On each side of a warehouse truck a 6 mm plate shields the load wheel, and its rear end needs a firm seat that holds its inner face 8 mm off the leg's flat steel side. Measured from the midpoint between two M8 screws, which stand 25 mm above and below it and thread into the leg, the plate ends 35 mm to the rear and reaches 80 mm down and 57.5 mm up; the seat may not show beyond it. Pallets and rack posts knock the plate inward, the hall is dry, and 200 seats are needed a year.

The gap is 8 mm, so I cut the seat from 8 mm S235 plate and let the stock thickness set the distance, with no machining. It is welded to the leg and painted with it, so it can't get lost when the shield comes off.

The outline is 70 × 104 mm. It reaches 35 mm either way from the screws, which brings it flush with the shield's rear edge, and 52 mm up and down, which stays inside the shield's 57.5 mm. A knock is spread over some 7,000 mm² of the leg instead of landing on two screws.

The holes are 9 mm, so the M8 screws pass freely and clamp the shield through the seat into the leg's threads. Corners are rounded to 6 mm. The laser cuts everything in one pass, and the same piece serves both sides.

The part in build123d (millimetres):

```python
"""Guard pad.

x and z are the truck's: x runs to the rear, z up from the floor. The midpoint between the screws
lies at x = -795, z = 142.5; y runs through the thickness.
"""

from math import dist
from build123d import *

X, Y, Z = Vector(1, 0, 0), Vector(0, 1, 0), Vector(0, 0, 1)
CUT = Mode.SUBTRACT
CLEAR = {3: 3.4, 4: 4.5, 5: 5.5, 6: 6.6, 8: 9, 10: 11, 12: 13.5, 14: 15.5, 16: 17.5, 20: 22}
LOAD_D = 285
AXLE_Z = LOAD_D / 2
LEG_OUT = 620
GUARD_Y = 628
GUARD_END = -760
GUARD_SCREWS = [(-795, AXLE_Z - 25), (-795, AXLE_Z + 25)]


def at(point, up=Z, x_dir=None):
    """The place at a point whose own z points along up."""
    return Plane(Vector(point), x_dir=x_dir, z_dir=up).location


def across(axis, level):
    """The sketch plane square to an axis. Its coordinates are the other two, in the order x, y, z."""
    return {"x": Plane.YZ.offset(level), "y": Plane.XZ.offset(-level), "z": Plane.XY.offset(level)}[axis]


def way(axis, span):
    return {"x": X, "y": Y, "z": Z}[axis] * (1 if span[1] > span[0] else -1)


def outline(corners):
    """A polygon; a third number rounds that corner."""
    with BuildSketch(mode=Mode.PRIVATE) as s:
        Polygon(*[c[:2] for c in corners], align=None)
        for radius in sorted({c[2] for c in corners if len(c) > 2 and c[2]}):
            fillet([v for v in s.vertices() if any(c[2:] == (radius,) and dist(c[:2], (v.X, v.Y)) < 1e-4 for c in corners)], radius)
    return s.sketch


def rect(u, v, r=0):
    return [(u[0], v[0], r), (u[1], v[0], r), (u[1], v[1], r), (u[0], v[1], r)]


def prism(axis, span, section, mode=Mode.ADD):
    """Extrudes a sketch, or a list of corners, along an axis."""
    sketch = outline(section) if isinstance(section, list) else section
    extrude(across(axis, span[0]) * sketch, abs(span[1] - span[0]), dir=way(axis, span), mode=mode)


def rounds(axis, span, d, centres=((0, 0),), mode=Mode.ADD):
    """Round bosses along an axis."""
    with Locations(*[at(across(axis, span[0]).from_local_coords(c), way(axis, span)) for c in centres]):
        Cylinder(d / 2, abs(span[1] - span[0]), align=(Align.CENTER, Align.CENTER, Align.MIN), mode=mode)


def holes(axis, span, d, centres=((0, 0),)):
    rounds(axis, span, d, centres, CUT)


t = GUARD_Y - LEG_OUT
with BuildPart() as p:
    prism("y", (0, t), rect((GUARD_END - 70, GUARD_END), (AXLE_Z - 52, AXLE_Z + 52), 6))
    holes("y", (0, t), CLEAR[8], GUARD_SCREWS)

result = p.part
```
